Four feet are needed to anchor the bracing tubes of a small floor crane to its 5 mm steel deck. Each tube lies flat against one side of its foot and is held by an M10 bolt whose axis is 36 mm above the deck. The larger tubes are 48.3 mm across, lean 12.5 degrees from upright in the plane of the foot, and run on 24 mm past the bolt. When the crane's load sways, such a tube pulls or pushes with about 600 N along its length. The crane is used indoors.

Because the tube lies beside the foot, its force acts 28 mm off the middle of the plate and bends it. That decides the thickness. At the hole, 600 N × 28 mm on a section of 39 × 8 mm gives 41 MPa; a 4 mm plate would see about 150.

The lug is a plain laser-cut piece of S235, 50 mm wide and 61 mm high, welded to the deck along its straight lower edge. The hole is 11 mm for the M10 bolt, with 19.5 mm of metal above it. At 36 mm up, the lower corner of the leaning tube still clears the deck by about 7 mm. The top corners are rounded to 8 mm. All four lugs are the same, so they can't be mixed up. Nothing on them sets their place on the deck, though, so each is bolted to its tube before it is tacked down.

The part in build123d (millimetres):

```python
"""Lug, drawn lying flat: the deck's surface is at y = 0, up is +y, and the thickness runs along z."""

import math
from types import SimpleNamespace as Sizes
from build123d import *

CLEARANCE = {2.5: 2.9, 3: 3.4, 4: 4.5, 5: 5.5, 6: 6.6, 8: 9, 10: 11, 12: 13, 16: 17}
LUG = Sizes(wide=50, t=8, hole=36, bolt=10)
ADD = Mode.ADD
CUT = Mode.SUBTRACT


def joined(arcs):
    """The face inside a ring of arcs (start, middle, end) and the lines between them; a sharp corner has no middle."""
    edges = []
    for (a, m, b), (following, _, _) in zip(arcs, arcs[1:] + arcs[:1]):
        if m is not None:
            edges.append(Edge.make_three_point_arc(a, m, b))
        if (following - b).length > 1e-6:
            edges.append(Edge.make_line(b, following))
    return Face(Wire(edges))


def outline(*corners):
    """A polygon of corners (u, v), or (u, v, radius) where it is rounded."""
    points, arcs = [Vector(c[0], c[1]) for c in corners], []
    for k, (p, corner) in enumerate(zip(points, corners)):
        r = corner[2] if len(corner) > 2 else 0
        a, b = (points[k - 1] - p).normalized(), (points[(k + 1) % len(points)] - p).normalized()
        half = math.radians(a.get_angle(b)) / 2
        arcs.append((p + a * (r / math.tan(half)), p + (a + b).normalized() * (r / math.sin(half) - r), p + b * (r / math.tan(half))) if r else (p, None, p))
    return joined(arcs)


def slab(axis, lo, hi, face, mode=ADD):
    """Extrudes a sketch from lo to hi along x (sketch in y, z), y (in x, z) or z (in x, y)."""
    plane = {"x": Plane.YZ.offset(lo), "y": Plane.XZ.offset(-hi), "z": Plane.XY.offset(lo)}[axis]
    extrude(plane * face, amount=hi - lo, dir=plane.z_dir, mode=mode)


def bore(places, *steps, lead=0.0, far=0.0):
    """Stepped holes down from each place. A step is (diameter, depth), with the depth counted from the place."""
    corners, top = [(0, 0)], 0
    for d, depth, *_ in steps:
        corners += [(d / 2, -top), (d / 2, -depth)]
        top = depth
    if lead:
        corners[1:2] = [(corners[1][0] + lead, 0), (corners[1][0], -lead)]
    if far:
        corners[-1:] = [(corners[-1][0], far - top), (corners[-1][0] + far, -top)]
    cutter = Solid.revolve(Plane.XZ * outline(*corners, (0, -top)), 360, Axis.Z)
    add([place * cutter for place in places], mode=CUT)


def plate(t, face, holes=(), d=0):
    with BuildPart() as part:
        slab("z", 0, t, face)
        if holes:
            bore([Pos(x, y, t) for x, y, *_ in holes], (d, t))
    return part.part


half = LUG.wide / 2

result = plate(LUG.t, outline((-half, 0), (half, 0), (half, LUG.hole + half, 8), (-half, LUG.hole + half, 8)), [(0, LUG.hole)], CLEARANCE[LUG.bolt])
```
